- Pivot between a link and a lever in a switch's motor drive. One pin sits at each end of the link, and both joints are alike.
- Stack, measured from the lever's far face: lever from 0 to 10 mm, with a 12 mm hole; link from 11 to 17 mm, with a polymer bush of 12 mm bore.
- The pin stays in the lever for good and must not stand out at its far face. The link is slipped on from the free end and must come off again.
- The link swings 28° each way about the middle position.
- Load: the clutch limits the torque to 90 N m. At a radius of 56 mm and 28° from square, the link pushes or pulls with 90 / (0.056 x cos 28°) = 1,820 N.
- Outdoors, the lower joint behind a cover plate and the upper one in the open: damp, very heavy pollution, -25 to +40 °C.
- 1,000 a year.

The pin stands out of the lever on one side only. It has 0.05 mm of play all round in the lever's hole and bends by less than 0.01 mm there, so the hole does not back it, and the weld at its foot takes the bending. The link's middle is 12 mm from the weld's inner end: 1,820 x 12 = 21.8 N m on a diameter of 11.9 mm gives 132 MPa, against a yield strength of about 200 MPa. The weld is 2 mm deep round the 12 mm hole, and its middle is 13 mm from the link's: 1,820 x 13 = 23.7 N m on π/4 x 12² x 2 = 226 mm³ gives 105 MPa in shear, against about 115 MPa at yield. That margin is thin, so the weld must fill the whole chamfer. Should it give, the pin leans on the hole's edge after 0.05 mm, and the lever then backs it. The bush sees 1,820 / (12 x 6) = 25 MPa.

One diameter runs from end to end, and fits both the lever's hole and the bush. At the foot a 2 mm chamfer makes room for a weld, which is dressed flush, so nothing stands out at the far face.

A groove of 9 mm diameter begins 17.3 mm from the foot, 0.3 mm beyond the link. A clip in it keeps the link on and can be pulled off sideways. The groove lies outside the loaded length, so it does not weaken the pin. Another 2.5 mm of pin backs the clip.

The pin is turned from 304 bar, which can be welded to the lever and does not rust in the bush.

The part in OpenSCAD (millimetres):

```openscad
// Link pin.

$fn = 96;

LINK_PIN_D = 12;
LINK_PIN_L = 21;
CLIP_Z = 17.3;
CLIP_W = 1.15;

weld_chamfer = 2;
end_chamfer = 0.5;

seat = LINK_PIN_D / 2 - 0.05;
r = 4.5;

// Half the section of a round piece, as radius and height.
rotate_extrude()
    polygon([
        [0, 0],
        [seat - weld_chamfer, 0],  // welded in the large chamfer and dressed flush
        [seat, weld_chamfer],
        [seat, CLIP_Z],
        [r, CLIP_Z],
        [r, CLIP_Z + CLIP_W],
        [seat, CLIP_Z + CLIP_W],
        [seat, LINK_PIN_L - end_chamfer],
        [seat - end_chamfer, LINK_PIN_L],
        [0, LINK_PIN_L]
    ]);
```
